Two downward cameras a year are hung inside a flooded hull, each from a frame beside it. The camera is 86 mm across, weighs 1.15 kg, and has four M5 threads in its top face on a 34 mm square. That face lies 30 mm above the hull's axis, and the camera's centre is 66.5 mm from the frame. The frame has two M6 threads 64 mm above the axis, 17 mm either side of the middle. Foam limits the room to 92 mm of width; above 43 mm over the axis only the first 22 mm from the frame are free, up to 78 mm. Allow 2 g when the vehicle is craned. The place is wet with seawater.

This is an angle: one leg on the frame, one over the camera. Two a year could be milled from solid, but a laser-cut strip with one bend has all its holes from the cutting and wastes little. 5052-H32 bends well and stands seawater; it is anodised.

I use 6 mm sheet, 72 mm wide. At 2 g the camera weighs 23 N, which at 66.5 mm makes 1.5 Nm and at most 4.3 MPa, across the upright's two screw holes. The end sinks by a few hundredths of a millimetre, so the camera keeps its aim.

The inside bend radius is 9 mm, one and a half times the thickness. The bend ends 15 mm from the frame, and the camera's rim starts at 23.5 mm, so it seats on flat metal. The upright stops at 74 mm, 10 mm past its two 6.6 mm holes. The level leg's top is at 36 mm, which leaves room for the M5 heads under the foam. It ends 36 mm beyond the camera's centre.

CAD program (CadQuery, mm):

```python
"""Camera shelf."""

import cadquery as cq

CLEAR = {3: 3.4, 4: 4.5, 5: 5.5, 6: 6.6, 8: 9}

FORE_X = 2330
FRAME_T = 15
FACE = FRAME_T / 2
CAMERA_X = (2256, 2725)
CAMERA_REACH = FORE_X - FACE - CAMERA_X[0]
SHELF_Z, SHELF_T, SHELF_BEND, SHELF_W, SHELF_TOP, SHELF_SCREW, INSTRUMENT_FEET = 30, 6, 9, 72, 74, (17, 64), 17

reach = CAMERA_REACH

t, r, end = SHELF_T, SHELF_BEND + SHELF_T, reach + SHELF_W / 2
shelf = (
    cq.Workplane("XZ")
    .moveTo(0, SHELF_TOP)
    .lineTo(0, SHELF_Z + r)
    .tangentArcPoint((r, SHELF_Z), relative=False)
    .lineTo(end, SHELF_Z)
    .lineTo(end, SHELF_Z + t)
    .lineTo(r, SHELF_Z + t)
    .tangentArcPoint((t, SHELF_Z + r), relative=False)
    .lineTo(t, SHELF_TOP)
    .close()
    .extrude(SHELF_W / 2, both=True)
)

screws = (
    cq.Workplane("YZ")
    .pushPoints([(y, SHELF_SCREW[1]) for y in (-SHELF_SCREW[0], SHELF_SCREW[0])])
    .circle(CLEAR[6] / 2)
    .extrude(t + 1)
)
feet = (
    cq.Workplane("XY", origin=(reach, 0, SHELF_Z))
    .rarray(2 * INSTRUMENT_FEET, 2 * INSTRUMENT_FEET, 2, 2)
    .circle(CLEAR[5] / 2)
    .extrude(t + 1)
)

result = shelf.cut(screws).cut(feet)
```
